- Crossbar at the hand's end of a forearm frame. It joins two bent tubes and carries a swivelling hand grip. 300 a year.
- Datum: the bar's middle.
- Tubes: stainless, 12 mm in diameter, one from each side along the bar's axis. Each ends 33 mm from the middle, is straight out to 57 mm, then bends away. Both are welded on.
- Grip joint: in the middle, facing the elbow, on a flat seat 8.5 mm from the axis. An M5 screw reaches 7 mm into the seat. It clamps an 8 mm sleeve, with a friction washer of 16 mm round it.
- The grip pulls with up to 75 N, about 80 mm from the seat.
- Bare hands and disinfectant.

Round bright bar in stainless 304 needs only cutting, drilling and one milled flat, and welds to the tubes without a coating afterwards.

It is 112 mm long, so each end stops 1 mm short of the tube's bend. The end holes are 12.2 mm wide and 23 mm deep, which puts the tubes' ends at 33 mm and keeps them in line while they are welded. A 20 mm bar leaves 3.9 mm of wall round them, and solid metal in the middle for the thread.

The seat is a flat 20 mm long, tapped M5 for 8 mm. At 8.5 mm from the axis it is only 10.5 mm wide: the sleeve stands on it fully, but the washer overhangs at two sides. I accept that narrower footing for the grip. The ends have 1.5 mm chamfers on their outer edge, for the bare hands. Inside them a flat ring 2.4 mm wide is left round each hole, and the weld is a fillet between this ring and the tube.

CAD program (CadQuery, mm):

```python
"""Bow bar."""

from math import radians, tan
import cadquery as cq


def tand(angle):
    return tan(radians(angle))


PITCH = {2: 0.4, 3: 0.5, 4: 0.7, 5: 0.8, 6: 1, 8: 1.25, 10: 1.5}
DRILL_POINT = 118
PIVOT_THREAD = 8
BOW_D = 12
BOW_SEAT = BOW_D + 0.2
BAR_D, BAR_L, BAR_SOCKET, BAR_FLAT, BAR_FLAT_L = 20, 112, 23, 8.5, 20


def tap_drill(m):
    return {8: 6.8}.get(m, m - PITCH[m])


def tap_run(m):
    """How much deeper than its thread a blind hole is drilled."""
    return round(3 * PITCH[m] + 0.2)


def tapped(m, depth):
    """A blind tapped hole from z = 0 down, as a tool body."""
    thread = cq.Workplane("XY").circle(m / 2).extrude(-depth)
    return thread.union(plain_hole(tap_drill(m), depth + tap_run(m)))


def plain_hole(d, depth):
    """A blind drilled hole from z = 0 down, as a tool body."""
    return (
        cq.Workplane("XZ")
        .polyline([(0, 0), (d / 2, 0), (d / 2, -depth), (0, -depth - d / 2 / tand(DRILL_POINT / 2))])
        .close()
        .revolve(360, (0, 0, 0), (0, 1, 0))
    )


socket = plain_hole(BOW_SEAT, BAR_SOCKET).translate((0, 0, BAR_L / 2))
flat = cq.Workplane("XY").box(2, BAR_D, BAR_FLAT_L).translate((-BAR_FLAT - 1, 0, 0))
pivot = (
    tapped(5, PIVOT_THREAD)
    .rotate((0, 0, 0), (0, 1, 0), -90)
    .translate((-BAR_FLAT, 0, 0))
)

bar = (
    cq.Workplane("XY")
    .circle(BAR_D / 2)
    .extrude(BAR_L / 2, both=True)
    .faces("<Z or >Z")
    .edges()
    .chamfer(1.5)
    .cut(socket)
    .cut(socket.mirror("XY"))
    .cut(flat)
    .cut(pivot)
)

result = bar
```
